This panel closes the top of the right-hand wall inside an air shower, in front of a room that holds only cables. It is taken off now and then for service and wiped with 70% alcohol. We build 300 booths a year, with one each.

Datum is the middle of the bay. Door posts stand at 650 mm to each side, flush with the panel's face. The joint with the panel below is 194.5 mm down, and that panel keeps 1 mm off the line. The ceiling is 204.5 mm up.

Ten M5 button-head screws (9.5 mm heads) hold it, at 0, ±315 and ±630 across and ±183.5 up and down. The frame is welded, so they may be 0.7 mm off. Foam tape 18 mm wide, centred on the screw lines, seals the rim; it pushes back with 15 kPa. Separate angle ribs behind the panel keep it straight between screws.

Since separate ribs do the stiffening, the panel itself can be a flat sheet without bends or corners that hold dirt. I cut it by laser from 1.21 mm stainless 304, which takes the alcohol without a coating.

The tape covers about 3250 x 18 mm, so it pushes with 0.0585 m² x 15 kPa = 880 N, or 88 N a screw. The ribs pass this on along the two long edges.

At 1298 x 387 mm the panel leaves 1 mm to each post and 2 mm to the panel below. Inside its broken edges, the flat back covers the tape with at least 0.7 mm to spare. The holes are 6.5 mm, which gives the M5 screws 0.75 mm all round. This takes up the frame's errors. The 9.5 mm heads cover the holes.

The corners are rounded to 2 mm. As the laser leaves them, the edges can cut a hand that wipes the panel or lifts it off, so I break them by 0.3 mm all round, on both faces. It weighs 4.8 kg without its ribs, which one person can handle.

The part in FreeCAD (millimetres):

```python
"""Upper panel."""

import FreeCAD as App
import Part
from FreeCAD import Vector

SKIN = 1.21
EDGE_BREAK = 0.3  # on cut edges that a hand meets
WIDE = {4: 5, 5: 6.5, 6: 7.5, 8: 11, 12: 16}  # clearance holes that meet a welded frame
DEPTH = 1500
HEIGHT = 2100
ROOF_H = 80
POST = 100
CEILING = HEIGHT - ROOF_H
BAY_Y = DEPTH / 2 - POST
SEAM = 1
LIP = 40
HIGH_SEAM = 1621
PANEL_HEAD = CEILING - 10
PANEL_L = 2 * BAY_Y - SEAM
SCREW_EDGE, SCREW_Y = 11, BAY_Y - LIP / 2
UPPER_BAY = (HIGH_SEAM, PANEL_HEAD, 5, 0)


def holes(shape, spots, d, reach=5):
    """Round holes along x at the y and z spots, as deep as the reach to each side of x = 0."""
    return shape.cut([Part.makeCylinder(d / 2, 2 * reach, Vector(-reach, y, z), Vector(1, 0, 0)) for y, z in spots])


def slab(width, height, t, r):
    """A rectangle with round corners, raised from x = 0."""
    box = Part.makeBox(t, width, height, Vector(0, -width / 2, -height / 2))
    corners = [e for e in box.Edges if e.BoundBox.XLength > t / 2 and abs(e.CenterOfMass.x - t / 2) < 1e-6
               and e.BoundBox.YLength < r and e.BoundBox.ZLength < r]
    return box.makeFillet(r, corners)


def shifted(spots, u, v):
    return [(a + u, b + v) for a, b in spots]


def middle(bay):
    return (bay[0] + bay[1]) / 2


def panel_screws(bay):
    """y and z of the screws round a wall panel."""
    low, high, in_row, between = bay[0] + SCREW_EDGE, bay[1] - SCREW_EDGE, *bay[2:]
    rows = [(2 * SCREW_Y * k / (in_row - 1) - SCREW_Y, z) for z in (low, high) for k in range(in_row)]
    return rows + [(y, low + (high - low) * (k + 1) / (between + 1)) for y in (-SCREW_Y, SCREW_Y) for k in range(between)]


def wall_panel(bay):
    """A flat panel about its middle; the booth's side is x = 0."""
    panel = slab(PANEL_L - SEAM, bay[1] - bay[0] - 2 * SEAM, SKIN, 2)
    panel = panel.makeChamfer(EDGE_BREAK, [e for e in panel.Edges if e.BoundBox.XLength < SKIN / 2])  # round both faces
    return holes(panel, shifted(panel_screws(bay), 0, -middle(bay)), WIDE[5])


result = wall_panel(UPPER_BAY)
Part.show(result)
```
